In a leg exoskeleton that locks as a seat, this lever stops the knee from bending. All positions are from its 6 mm pivot pin. The knee axis lies 21 mm behind and 46 mm below. A 10.4 mm thick toothed sector turns on that axis, and its tooth presses straight down with 5 kN, 46 mm below the pin, from 0.2 mm behind it to 2.8 mm in front. A selector cam, 28 mm above and 1.5 mm in front, sets the lever to four positions 4.25 degrees apart. At the first, its flat lies 3.4 mm behind the cam's axis and leans 9 degrees rearward; the flats reach only 4.5 mm to one side of the middle plane. A 5 mm coil spring pushes forward with 5 N, 15 mm up. A guard strip, 14 mm wide and curved at 39 mm round the knee axis, must pass through. The housing is 25 mm wide inside. We need 100 a year.

A hook beside the sector would be bent by the 5 kN. I make the lever a loop: the tooth enters a 14 mm window and bears on a crossbar 10 mm deep, so the two sides are pulled nearly straight.

Higher up, the window widens to 16 mm to let the guard strip through. That leaves the sides 4 mm thick and about 4.7 mm deep, the weakest section: 5000 / (2 × 4 × 4.7) = 133 MPa in plain pull. The slight offset of the load adds bending, for which 42CrMo4, with a yield of about 750 MPa, leaves room.

The hub is 24.7 mm wide, to stand square on its pin in the 25 mm housing. Above it the tail narrows to 8 mm, to stay on the cam's flats, and its front face leans 9 degrees to lie flat on the first one. A 5.8 mm pocket in its back seats the spring.

It is milled from both faces, with window and pocket from the side. Only the crossbar is hardened, as only it meets the teeth.

CAD program (CadQuery, mm):

```python
"""Lock pawl. A loop: the teeth come through its window and bear on the crossbar, so that its two sides are pulled straight."""

import math
import cadquery as cq

PLAY = 0.1  # the pivot hole is so much wider than its pin
LEAD = 0.3  # lead-in of a seat
SPRING_D = 5
RIM = 12.5
PAWL_AT = (-21, 46)
PAWL_PIN = 6
PAWL_HUB = 6.5
PAWL_LEDGE = 0.2
PAWL_BAR = 4.6
PAWL_WINDOW = 14
TAIL_L, TAIL_LEAN, TAIL_FACE, TAIL_HALF, PAWL_SEAT = 33, 9, 2.5, 4, (2.5, 15)
PAWL_GATE = 16
PAWL_GATE_Y = (-31, -10)


def turned(point, degrees):
    """A point turned about the origin."""
    c, s = math.cos(math.radians(degrees)), math.sin(math.radians(degrees))
    return (point[0] * c - point[1] * s, point[0] * s + point[1] * c)


def corner(before, at, after):
    """Start, middle and end of the arc that rounds the corner at (x, y, radius)."""
    p, radius = cq.Vector(*at[:2]), at[2]
    a, b = (cq.Vector(*before[:2]) - p).normalized(), (cq.Vector(*after[:2]) - p).normalized()
    half = a.getAngle(b) / 2
    reach = radius / math.tan(half)
    points = p + a * reach, p + (a + b).normalized() * (radius * (1 / math.sin(half) - 1)), p + b * reach
    return [(v.x, v.y) for v in points]


def outline(*corners):
    """A polygon through corners (x, y, radius)."""
    sketch = cq.Workplane("XY")
    for k, c in enumerate(corners):
        start, middle, end = corner(corners[k - 1], c, corners[(k + 1) % len(corners)])
        sketch = sketch.lineTo(*start) if k else sketch.moveTo(*start)
        sketch = sketch.threePointArc(middle, end)
    return sketch.close()


ledge, inner, outer, half = -PAWL_AT[1], PAWL_LEDGE, PAWL_LEDGE - PAWL_BAR, RIM - 0.15
heel, tip = (turned((-TAIL_FACE, y), -TAIL_LEAN) for y in (9, TAIL_L))

pawl = outline(
    (inner, ledge - 10, 1.2), (inner, ledge + 2, 20), (2.5, -10, 6), (PAWL_HUB, -3, 6), (PAWL_HUB, tip[1], 1.5), (*tip, 1.5), (*heel, 6),
    (-PAWL_HUB, 3, 6), (-PAWL_HUB, -3, 6), (-2.5, -10, 6), (outer, ledge - 1, 10), (outer + 1.8, ledge - 10, 1.2),
).extrude(half, both=True)

# the hub is as wide as the pawl, the loop a little narrower, the tail narrow
widths = (
    cq.Workplane("YZ")
    .polyline([
        (-60, 0), (-60, RIM - 0.5), (-PAWL_HUB, RIM - 0.5), (-PAWL_HUB, RIM),
        (PAWL_HUB, RIM), (PAWL_HUB, TAIL_HALF), (40, TAIL_HALF), (40, 0),
    ])
    .mirrorX()
    .extrude(20, both=True)
)
pawl = pawl.intersect(widths)

for width, foot in ((PAWL_WINDOW, ledge), (PAWL_GATE, PAWL_GATE_Y[0])):
    window = (
        cq.Workplane("XY")
        .box(20, PAWL_GATE_Y[1] - foot, width, centered=(True, False, True))
        .edges("|X").fillet(1.6)
        .translate((0, foot, 0))
    )
    pawl = pawl.cut(window)

# pivot hole, with a lead-in at both ends
pivot = cq.Workplane("XY").circle((PAWL_PIN + PLAY) / 2).extrude(RIM, both=True)
pawl = (
    pawl.cut(pivot)
    .edges(cq.selectors.BoxSelector((-1, -1, -RIM), (1, 1, RIM)))
    .chamfer(LEAD)
)

# spring seat
seat = (
    cq.Workplane("YZ", origin=(PAWL_SEAT[0], PAWL_SEAT[1], 0))
    .circle((SPRING_D + 0.8) / 2)
    .extrude(PAWL_HUB - PAWL_SEAT[0])
)
result = pawl.cut(seat)
```
